A drone's folding arm is a channel, open below, that turns on a fixed post. This piece closes the channel and gives the arm its two resting positions. Datum: pivot axis; x toward the motor, folding toward +y; z from the ground.

- Arm: rim at z = 41, 11 mm wide, eye 14 mm; the motor pod begins at x = 20.8. Teeth 1.7 x 0.9 mm stand 1 mm down from both side walls at x = 7.5, 11.6, 16.2 and 19, y = ±4.1. Holes for 1.4 mm screws at (14, 2.3) and (18.4, 2.3).
- Post: 6 mm. The floor that carries the arm: z = 36.5.
- Detent: a sprung nub points at the axis, free tip at radius 5 mm, 0.7 mm wide, flanks at 55° (clockwise side, seen from above) and 40° to the tangent. Seen from the arm it stands at 207.5° when open and 87.5° when folded.
- Moving the arm off its stop should take about 0.1 N m; the motor twists it with 0.0085.
- Landings twist the arm. 400,000 a year.

Twist from landings asks for a closed section, so the cover is a 1 mm plate as wide as the arm, with eight slots that take the arm's teeth at 0.04 mm of play. The teeth carry the shear, and the two screws only hold the plate on. It stops 0.1 mm short of the pod.

The detent needs a cam, and the arm needs a foot to stand on. One ring does both. It hangs 3.5 mm from the plate to the floor at z = 36.5, with an outside radius of 6 mm and a wall of about 1.7 mm.

Two notches lie 120° apart. Their flanks match the nub's angles but are set 0.65 mm further out than its free position, so the spring stays loaded and takes up the pivot's play. In each notch the idle flank is set back 0.35 mm. The nub then bears on one side only and pushes the arm onto its stop.

Plate, ring and notches all draw in one direction, so ABS injection moulding needs no slides.

CAD program (CadQuery, mm):

```python
"""Arm cover A."""

import math
import cadquery as cq

WALL = 1.0
ARM = 39
SWEEP = 27.5
FOLD = 120
SHOULDER_BOTTOM = 35.5
ARM_HALF = 5.5
ARM_RIM = 41
EYE_D = 14
POST_D = 6
CAM_R, DETENT_AT, NUB_R, NUB_HALF, PRELOAD = 6, 180 + SWEEP, 5, 0.35, 0.65  # detent under the eye, 0.1 N m; its preload takes up the pivot's play too
OPEN_FLANK = 55
FOLDED_FLANK = 40
COVER_SCREWS, COVER_TEETH, SIDE_WALL = [(14, 2.3), (18.4, 2.3)], (7.5, 11.6, 16.2, 19), 1.9
POD_R = 14.7
POD_LOBE = 3.5
CLEAR = {1.7: 1.9, 1.4: 1.6}


def lean(height, angle=1.0):
    """How far a drafted wall moves over a height."""
    return abs(height) * math.tan(math.radians(angle))


def flank(r, tip_r, angle):
    """Half the width at radius r of a nub or notch whose tip lies at tip_r."""
    return NUB_HALF + (r - tip_r) / lean(1, angle)


def notch(behind, ahead, grow=0.0):
    """The outline of a notch in the cam ring, with all its sides moved outward by grow."""
    seated, out = NUB_R + PRELOAD, CAM_R + 0.45
    r0, r1 = seated - 0.15 - grow, out + grow
    behind += grow / math.sin(math.radians(OPEN_FLANK))
    ahead += grow / math.sin(math.radians(FOLDED_FLANK))
    return [
        (r0, -flank(r0, seated, OPEN_FLANK) - behind),
        (r1, -flank(r1, seated, OPEN_FLANK) - behind),
        (r1, flank(r1, seated, FOLDED_FLANK) + ahead),
        (r0, flank(r0, seated, FOLDED_FLANK) + ahead),
    ]


def cover_teeth(play=0.0):
    """The teeth on both side walls that key into the cover and close the arm to a box, or their slots."""
    inner = ARM_HALF - SIDE_WALL
    length, width, height = 1.7 + 2 * play, 0.9 + 2 * play, WALL + 0.1
    draft = 2 * lean(height)
    return [
        cq.Workplane("XY", origin=(x, s * (inner + 0.5), ARM_RIM - WALL))
        .rect(length, width)
        .workplane(offset=height)
        .rect(length + draft, width + draft)
        .loft(ruled=True)
        for x in COVER_TEETH
        for s in (-1, 1)
    ]


under, foot, end = ARM_RIM - WALL, SHOULDER_BOTTOM + WALL, ARM - POD_R - POD_LOBE - 0.1

cover = (
    cq.Workplane("XY", origin=(0, 0, under))
    .circle(EYE_D / 2)
    .extrude(WALL)
    .moveTo(end / 2, 0)
    .rect(end, 2 * ARM_HALF)
    .extrude(WALL)
    .pushPoints([(0, 0)])
    .circle(POST_D / 2 + 0.15)
    .pushPoints(COVER_SCREWS)
    .circle(CLEAR[1.4] / 2)
    .cutThruAll()
)

# Cam ring. In each notch the nub bears on one flank only, and so presses the arm against its stop
ring = (
    cq.Workplane("XZ")
    .polyline([(CAM_R - 1.8, under), (CAM_R - 1.7, foot), (CAM_R - 0.35, foot), (CAM_R - 0.03, foot + 0.5), (CAM_R + 0.02, under)])
    .close()
    .revolve(360, (0, 0, 0), (0, 1, 0))
)
depth = under - (foot - 1)
for a, behind, ahead in ((DETENT_AT, 0, 0.35), (DETENT_AT - FOLD, 0.35, 0)):
    ring = ring.cut(
        cq.Workplane("XY", origin=(0, 0, foot - 1))
        .polyline(notch(behind, ahead, lean(depth, 0.6)))
        .close()
        .workplane(offset=depth)
        .polyline(notch(behind, ahead))
        .close()
        .loft(ruled=True)
        .rotate((0, 0, 0), (0, 0, 1), a)
    )
cover = cover.union(ring)

for tooth in cover_teeth(0.04):
    cover = cover.cut(tooth)

result = cover
```
